Each rounded corner of a machine's base is covered by a sheet-steel skirt panel that stands proud of the painted band above it. Seen from above, an open gap remains behind the panel's top edge. Design the piece that closes it and keeps that edge in shape.

Datum: the centre of the corner's radius.

- Panel: 1.9 mm DC01, outside radius 63.5 mm. A straight leg continues from each end of the arc and ends in an inward fold, whose inner face lies 53.1 mm past the centre, with an inside bend radius of 1.9 mm.
- Band: outside radius 50.8 mm; its lower edge is 2.8 mm above the panel's top edge.
- The piece must not stand above the panel's edge.
- Load: a knock from a shoe or trolley. Ice splinters and water fall on it.
- Four per machine, 120 a year.

The gap to close runs from the panel's inside, at 61.6 mm radius, to the band's face at 50.8 mm. A flat strip that follows the panel's inside closes it, and as it stands on edge to the panel it also stiffens the curve.

I make the strip 12.7 mm wide. Its inner edge then lies at 48.9 mm, 1.9 mm behind the band's face, so no gap shows along it from above. The legs stop 50 mm past the centre, which keeps them clear of the panel's bends but leaves a slit of 3 mm at each fold.

It is laser-cut from the panel's own 1.9 mm DC01: the two weld without one burning away first, and the curved outline needs no tool. There are no folds. It is welded flush with the panel's top and coated together with it.

CAD program (FreeCAD, mm):

```python
"""Corner ledge."""

import math

import FreeCAD as App
import Part
from FreeCAD import Vector

SKIN = 1.9
WALL = 3.04
TUBE = 50.8
INSET = 12.7
CORNER_R = INSET + TUBE
SEAM = 120  # from each corner
CORNER_FLAT = SEAM - CORNER_R - WALL / 2


def corner_arc(radius):
    """A quarter circle about the origin, from +x to +y."""
    mid = radius * math.sqrt(0.5)
    return Part.Arc(Vector(radius, 0, 0), Vector(mid, mid, 0), Vector(0, radius, 0)).toShape()


r, end = CORNER_R - SKIN, 5 - CORNER_FLAT
inner = r - INSET

profile = Part.Wire([
    Part.makeLine(Vector(inner, end, 0), Vector(r, end, 0)),
    Part.makeLine(Vector(r, end, 0), Vector(r, 0, 0)),
    corner_arc(r),
    Part.makeLine(Vector(0, r, 0), Vector(end, r, 0)),
    Part.makeLine(Vector(end, r, 0), Vector(end, inner, 0)),
    Part.makeLine(Vector(end, inner, 0), Vector(0, inner, 0)),
    corner_arc(inner),
    Part.makeLine(Vector(inner, 0, 0), Vector(inner, end, 0)),
])

result = Part.Face(profile).extrude(Vector(0, 0, SKIN))
Part.show(result)
```
